- Four of these hold a delivery robot's deck above its chassis plate, near the corners.
- The chassis plate is 5 mm steel and the deck 4 mm. The faces that look at each other are 76 mm apart. Each plate has a 7 mm hole on the post's axis.
- All that stands on the deck, with its load, weighs up to 600 N. When the robot tilts, two posts may carry it. A sideways push of 200 N is shared by all four.
- A drive wheel's tyre passes 16 mm from the axis of the front posts.
- Dry indoor use. The deck comes off for service.
- Yearly need: 12,000.

Length matters most here: four posts of unequal length would twist the deck. A plain round spacer, faced at both ends to 76 mm on a lathe, is the simplest part that holds that. Free-cutting steel suits the turning and threading of 12,000 a year, and zinc keeps off rust.

The loads are small. 300 N on one post gives under 2 MPa. A sideways 50 N at half its length gives about 5 MPa. So the diameter follows from the joint: 16 mm leaves a broad ring round the 7 mm holes for the screws to clamp, and stays 8 mm clear of the tyre.

Each end is tapped M6, 12 mm deep in a hole drilled 16 mm deep, so the deck unscrews from above while the posts stay on the chassis. Chamfers of 0.5 mm keep burrs off the seats.

The model, in build123d:

```python
"""Deck post."""

from build123d import *

PAN_T = 5
WING_Z = 100
WING_TOP = WING_Z + PAN_T
DECK_Z = 181
POST_D, POST_THREAD, POST_DRILL = 16, 12, 16
STANDING = (Align.CENTER, Align.CENTER, Align.MIN)
EDGE = 0.5
d = POST_D
length = DECK_Z - WING_TOP

with BuildPart() as post:
    Cylinder(d / 2, length, align=STANDING)
    chamfer(post.edges().filter_by(GeomType.CIRCLE), EDGE)
    with Locations((0, 0, 0), (0, 0, length)):
        Cylinder(3, 2 * POST_THREAD, mode=Mode.SUBTRACT)
        Cylinder(2.5, 2 * POST_DRILL, mode=Mode.SUBTRACT)

result = post.part
```
